The metal handle of a drive tray needs a black face that lets cooling air through and carries a badge about 10 mm square near the pivot. Datum: the handle's pivot, y rearward, z from mid-height.

The handle has two cover plates whose inner faces are 12.2 apart at the back and open slightly forward. They run from x -50.9 to 5.2 at their front edge, y -8; the left end slants to x -47.1 at y -1.4. Ribs 1.3 wide join them at x -31.9 and -19.9, with their fronts at y -2.8. A post from x -46.9 to -43.25 and the hub from x -8.55 also have their fronts at y -2.8; from x -4.2 to the web the hub's front stands further forward, at y -5.6. A web crosses behind the heel from x -1.6 to 4, its front at y -6.4. Behind the shut handle the tray's frame has two flanges, 13.4 apart inside, which begin at y -0.6. Rivets of 1.8 pass at x -45.25 and -6.55, y -5.

A thumb pushes the face with 20 N. Air: 0.7 l/s. V-0 plastic, two slides at most, 300,000 a year.

A face with this much detail and little load suits a PC-ABS V0 moulding. It slides in from the front between the cover plates, and its top and bottom follow their taper with 0.1 of play. Its back seats on the ribs, so they take the thumb's push and the rivets only keep it in.

Three windows, 10.7 × 9, stand every 12 with their dividers in front of the ribs. They narrow to about 250 mm² together, where 0.7 l/s moves at under 3 m/s. The outer two flare toward the front. Behind each window the roof and floor run on as tongues, 10.2 wide, between the ribs.

The solid blocks at both ends would sink, so pockets hollow them from above and below, leaving a 2 mm web at mid-height round each rivet. Two slides form these pockets. The heel's back is stepped round the web, and the badge sits in a recess 0.3 deep.

The model, in FreeCAD:

```python
"""Lever core. It seats on the lever's ribs, which take the thumb's push."""

import FreeCAD as App
import Part
from FreeCAD import Vector
from math import radians, sin, tan

DRAFT, DIE_DRAFT = 0.6, 2  # plastics, zinc
FIT = 0.1
HEIGHT = 15
MID = HEIGHT / 2
PIVOT_Y = -9
FACE = -17
PLAY = 0.15
LEVER_FRONT, LEVER_BACK, LEVER_TIP, TIP_BACK = FACE - PIVOT_Y, -1.4, -50.9, -47.1
LEVER_HEEL = 5.2
HEEL_BACK = -5.6
PLATE_IN = 6.1
WEB_X0, WEB_X1, WEB_FRONT, WEB_RAMP = -1.6, 4, -6.4, 1.2  # joins the two plates' heels behind the core
WINDOW_X, WINDOW_W, WINDOW_H, WINDOW_PITCH, FLARE_LEFT, FLARE_RIGHT = -25.9, 10.7, 9, 12, 1.3, 2.8
GRILLE_X0, GRILLE_X1 = WINDOW_X - WINDOW_PITCH - WINDOW_W / 2, WINDOW_X + WINDOW_PITCH + WINDOW_W / 2
CORE_FRONT, CORE_BACK, RIB_FRONT = LEVER_FRONT + FIT, 1.1, -2.8
TONGUE_W, TONGUE_H, TONGUE_FLARE = 10.2, 12, 6  # the tongues go in between the frame's flanges
CORE_HOLE_D, CORE_WEB = 2, 2  # round each rivet the core is hollow but for a web at half its height
CORE_POCKETS = [[(-48.4, -6.5, 0.4), (-44.1, -6.5, 0.4), (-43.5, -3.9, 0.4), (-46.9, -3.9, 0.4)],
                [(-8.1, -6.4, 0.4), (-5.4, -6.4, 0.4), (-5.4, -3.9, 1), (-9.4, -3.9, 0.4)]]
BADGE_X0, BADGE_X1, BADGE_H, BADGE_DEPTH, DISH_X, DISH_D = -6.9, 3, 10.4, 0.3, -3.2, 3.6
SPRING_ROOM_X = -4.2
RIVETS = [(GRILLE_X0 - 2, -5), (GRILLE_X1 + 2, -5)]


def outline(corners):
    """A polygon's wire; a corner's third number is its radius."""
    points = [Vector(c[0], c[1], 0) for c in corners]
    bends = []
    for i, corner in enumerate(corners):
        point = points[i]
        radius = corner[2] if len(corner) == 3 else 0
        if radius:
            back = (points[i - 1] - point).normalize()
            ahead = (points[(i + 1) % len(points)] - point).normalize()
            half = back.getAngle(ahead) / 2
            run = radius / tan(half)
            middle = point + (back + ahead).normalize() * (radius / sin(half) - radius)
            bends.append((point + back * run, middle, point + ahead * run))
        else:
            bends.append((point, None, point))
    edges = []
    for i, (start, middle, end) in enumerate(bends):
        edges.append(Part.LineSegment(bends[i - 1][2], start).toShape())
        if middle is not None:
            edges.append(Part.Arc(start, middle, end).toShape())
    return Part.Wire(edges)


def rectangle(width, height, radius=0):
    """A centred rectangle's wire."""
    x, y = width / 2, height / 2
    return outline([(-x, -y, radius), (x, -y, radius), (x, y, radius), (-x, y, radius)])


def slab(corners):
    """The outline as a solid over the full height."""
    face = Part.Face(outline(corners)).translated(Vector(0, 0, -MID))
    return face.extrude(Vector(0, 0, HEIGHT))


def across(y, x=0):
    """The plane (x, z) at y; it faces the front."""
    return App.Placement(Vector(x, y, 0), App.Rotation(Vector(1, 0, 0), 90))


def flared(places, near, depth, taper):
    """At each place a solid on the wire, which widens by the taper as it runs on by depth."""
    far = near.makeOffset2D(abs(depth) * tan(radians(taper)), join=2).translated(Vector(0, 0, depth))
    solids = []
    for place in places:
        solid = Part.makeLoft([near, far], True, True)
        solid.Placement = place
        solids.append(solid)
    return solids


def tapered_gap(y, half, reach):
    """A room 2 x half high at y, which opens by the die's draft as it runs on by reach: corners (y, z)."""
    far = half + abs(reach) * sin(radians(DIE_DRAFT))
    return [(y, -half), (y + reach, -far), (y + reach, far), (y, half)]


def core_windows():
    """The three air ways; the outer two flare toward the front."""
    windows = flared(window_places, rectangle(WINDOW_W, WINDOW_H, 0.3), RIB_FRONT - LEVER_FRONT, DRAFT)
    grille = slab([(GRILLE_X0, LEVER_FRONT), (GRILLE_X1, LEVER_FRONT),
                   (GRILLE_X1 - FLARE_RIGHT, RIB_FRONT), (GRILLE_X0 + FLARE_LEFT, RIB_FRONT)])
    return grille.common(Part.makeCompound(windows))


def core_pockets():
    """They hollow the core's two blocks from above and below."""
    pockets = []
    for side in (1, -1):
        place = App.Placement(Vector(0, 0, side * CORE_WEB / 2), App.Rotation())
        for corners in CORE_POCKETS:
            pockets += flared([place], outline(corners), side * MID, DRAFT)
    return pockets


window_places = [across(RIB_FRONT, WINDOW_X + i * WINDOW_PITCH) for i in (-1, 0, 1)]

heel, tip = LEVER_HEEL - FIT, LEVER_TIP + 0.3
slope = (TIP_BACK - LEVER_TIP) / (LEVER_BACK - LEVER_FRONT)
core = slab([
    (tip, CORE_FRONT, 0.5), (heel, CORE_FRONT, 0.9), (heel, HEEL_BACK - FIT), (WEB_X1 + FIT, HEEL_BACK - FIT),
    (WEB_X1 + FIT, WEB_FRONT - FIT), (WEB_X0 + WEB_RAMP - FIT, WEB_FRONT - FIT), (WEB_X0 - FIT, HEEL_BACK - FIT),
    (SPRING_ROOM_X - PLAY, HEEL_BACK - FIT),
    (SPRING_ROOM_X - 2 * PLAY, RIB_FRONT, 2), (tip + slope * (RIB_FRONT - CORE_FRONT), RIB_FRONT)])
holes = [Part.makeCylinder(CORE_HOLE_D / 2, HEIGHT, Vector(x, y, -MID)) for x, y in RIVETS]
gap_points = [Vector(LEVER_TIP, y, z) for y, z in tapered_gap(LEVER_BACK, PLATE_IN - FIT, LEVER_FRONT)]
gap = Part.Face(Part.makePolygon(gap_points + gap_points[:1])).extrude(Vector(-2 * LEVER_TIP, 0, 0))
core = core.common(gap).cut(holes).cut(core_pockets())

# Roof and floor of each window run on as tongues between the lever's ribs
tongues = flared(window_places, rectangle(TONGUE_W, TONGUE_H), RIB_FRONT - CORE_BACK, -DRAFT)
between = flared([across(RIB_FRONT, WINDOW_X)], rectangle(GRILLE_X1 - GRILLE_X0, WINDOW_H),
                 RIB_FRONT - CORE_BACK, TONGUE_FLARE)
core = core.fuse(tongues).removeSplitter().cut(between).cut(core_windows())

# Badge recess with its round dish
badge = Part.Face(outline([(BADGE_X0, -BADGE_H / 2, 2.2), (BADGE_X1, -BADGE_H / 2, 0.4),
                           (BADGE_X1, BADGE_H / 2, 0.4), (BADGE_X0, BADGE_H / 2, 2.2)]))
badge.Placement = across(CORE_FRONT)
badge = badge.extrude(Vector(0, BADGE_DEPTH, 0))
dish_centre = Vector(DISH_X, CORE_FRONT, 0)
dish = Part.makeCylinder(DISH_D / 2, 2 * BADGE_DEPTH, dish_centre, Vector(0, 1, 0))
dish_hole = Part.makeCylinder(0.55, 3 * BADGE_DEPTH, dish_centre, Vector(0, 1, 0))
core = core.cut(badge).cut(dish).cut(dish_hole)

result = core.removeSplitter()
Part.show(result)
```
